Hot refrigerant gas enters a condenser through this part, which also holds the line's fitting block out from the header. The header is a tube of 20.64 mm diameter with a 10.5 mm opening. From its axis, the block begins 32 mm out, is 20 mm wide and can receive the part to a depth of 10 mm. A stud on the block, 19 mm off the part's axis, ends 88 mm from the header's axis. Its nut is tightened to 8 N m, and a hand may push on its tip with 100 N. The gas line's bore is about 10 mm, and burst pressure is 8.8 MPa. Joining at 600 °C leaves aluminium at 40 MPa yield. 20,000 are needed a year.

The fitter's loads size this piece, not the pressure. It is a straight length of 5/8 inch 6063 tube, 15.88 x 2.7 mm. The bore of 10.5 mm matches the header's opening and the line, and the outside leaves 2 mm of block on either side.

If nobody holds the block, the nut twists the neck to 8000 x 7.94 / 5053 = 13 MPa, against about 23 MPa at shear yield. The hand's 100 N acts 78 mm from the header's wall and bends it to 7800 / 318 = 25 MPa, against 40.

One end is coped to the header's radius, so it sits on the wall round the opening and the braze has a close gap to fill. The cope's tips are cut off square 7 mm from the header's axis. The other end is plain and reaches 42 mm out, the full depth of the block's seat.

The part in CadQuery (millimetres):

```python
"""Inlet neck. It passes through a 16 mm hole in a mounting plate that wraps round the header, and its coped end sits on the header."""

import cadquery as cq

header_d = 20.637
header_r = header_d / 2
block_h = 25
seat_depth = 10
inlet_face = 57
neck_d = 15.875
neck_wall = 2.7
neck_start, neck_end = 7, inlet_face - block_h + seat_depth  # from the header's axis

header = cq.Workplane("YZ").circle(header_r).extrude(header_d / 2, both=True)

neck = (
    cq.Workplane("XY")
    .workplane(offset=neck_start)
    .circle(neck_d / 2)
    .circle(neck_d / 2 - neck_wall)
    .extrude(neck_end - neck_start)
    .cut(header)
)

result = neck
```
